In this gripper's gearbox a wheel takes the motor's torque, and a holding brake acts on the same teeth.

Heights are from the gearbox floor. The motor's pinion has 15 teeth, module 0.5, shifted by 0.3, at 25.15 mm from the wheel's axis. The brake's has 17 unshifted teeth at 25.5 mm. Both are 5 mm wide, from 2 to 7 mm, with a 20° pressure angle.

The wheel is carried by a hollow hardened pinion with a ground seat of 11.03 mm, from 0.5 mm up to a shoulder at 6.5 mm. Another wheel passes overhead at 9.2 mm.

The motor pushes with 23 N at the teeth. In a crash the brake slips at 0.2 Nm, which makes 47 N. Speed is 970 rpm, in both directions, in grease. The yearly number is 1,500. Flanks can't be ground after hardening.

The brake's centre distance fixes the teeth: 2 × 25.5 / 0.5 − 17 = 85, unshifted, 43.5 mm over the tips.

At 3.5 mm the wheel is narrower than both pinions. Set against the shoulder it lies from 3 to 6.5 mm, inside their width at both edges, so small errors in height cost no contact. 47 N on teeth of 3.5 x 0.5 mm is light, with bending stress under 100 MPa. Wear decides the material: 16MnCr5, case-hardened.

The bore is ground to 11 mm and pressed on the 11.03 mm seat. That carries the torque without a key, which would weaken the hollow pinion under it.

A dish 1 mm deep in the upper face, between 17 and 38 mm, takes off about 7 g. It leaves full thickness at the bore for the press fit and at the rim for the teeth. The blank is turned and dished, then hobbed.

The model, in FreeCAD:

```python
"""Wheel A, dish upward; z = 0 is its lower face, 3 mm above the gearbox floor."""

import math
import FreeCAD as App
import Part
from FreeCAD import Vector


def polar(radius, angle):
    return Vector(radius * math.cos(math.radians(angle)), radius * math.sin(math.radians(angle)), 0)


LEAD = 0.3  # lead-in of seats and bores
PRESSURE_ANGLE, BACKLASH = 20, 0.04
WHEEL_A = (0.5, 85, 0)


def tip_d(gear):
    return round(gear[0] * (gear[1] + 2 + 2 * gear[2]), 2)


WHEEL_SEAT_D, WHEEL_BOSS_D = 11, 17
WHEEL_A_T = 3.5
WHEEL_A_DISH_D = 38
WHEEL_A_DISH = 1
TIP_CHAMFER = 0.2


def half_section():
    """The turned contour of the wheel, with its dish and bore, in the XZ plane."""
    tip, seat = tip_d(WHEEL_A) / 2, WHEEL_SEAT_D / 2
    dish_z = WHEEL_A_T - WHEEL_A_DISH
    points = [
        (seat + LEAD, 0),
        (tip - TIP_CHAMFER, 0),
        (tip, TIP_CHAMFER),
        (tip, WHEEL_A_T - TIP_CHAMFER),
        (tip - TIP_CHAMFER, WHEEL_A_T),
        (WHEEL_A_DISH_D / 2, WHEEL_A_T),
        (WHEEL_A_DISH_D / 2, dish_z),
        (WHEEL_BOSS_D / 2, dish_z),
        (WHEEL_BOSS_D / 2, WHEEL_A_T),
        (seat + LEAD, WHEEL_A_T),
        (seat, WHEEL_A_T - LEAD),
        (seat, LEAD),
    ]
    points.append(points[0])
    return Part.Face(Part.makePolygon([Vector(r, 0, z) for r, z in points]))


def tooth_gaps(gear, z0, z1):
    """The gaps between involute teeth; a tooth points along +X."""
    m, teeth, shift = gear
    alpha = math.radians(PRESSURE_ANGLE)
    base, root, out = m * teeth / 2 * math.cos(alpha), m * (teeth / 2 - 1.25 + shift), tip_d(gear) / 2 + 0.1

    def involute(a):
        return math.tan(a) - a

    half_tooth = (math.pi / 2 + 2 * shift * math.tan(alpha) - BACKLASH / m) / teeth + involute(alpha)

    def flank(r, side):
        return polar(r, side * math.degrees(math.pi / teeth - half_tooth + involute(math.acos(base / r))))

    middle = (2 * root + out) / 3
    outline = Part.Wire([
        Part.Arc(flank(root, 1), flank(middle, 1), flank(out, 1)).toShape(),
        Part.Arc(flank(out, 1), Vector(out, 0, 0), flank(out, -1)).toShape(),
        Part.Arc(flank(out, -1), flank(middle, -1), flank(root, -1)).toShape(),
        Part.LineSegment(flank(root, -1), flank(root, 1)).toShape(),
    ])
    outline.translate(Vector(0, 0, z0))
    gap = Part.Face(outline).extrude(Vector(0, 0, z1 - z0))
    return [gap.rotated(Vector(0, 0, 0), Vector(0, 0, 1), (i + 0.5) * 360 / teeth) for i in range(teeth)]


# the section starts in a tooth gap, so that no seam crosses a tooth
section = half_section().rotated(Vector(0, 0, 0), Vector(0, 0, 1), 180 / WHEEL_A[1])
wheel = section.revolve(Vector(0, 0, 0), Vector(0, 0, 1), 360)
wheel = wheel.cut(Part.makeCompound(tooth_gaps(WHEEL_A, -1, WHEEL_A_T + 1)))

result = wheel
Part.show(result)
```
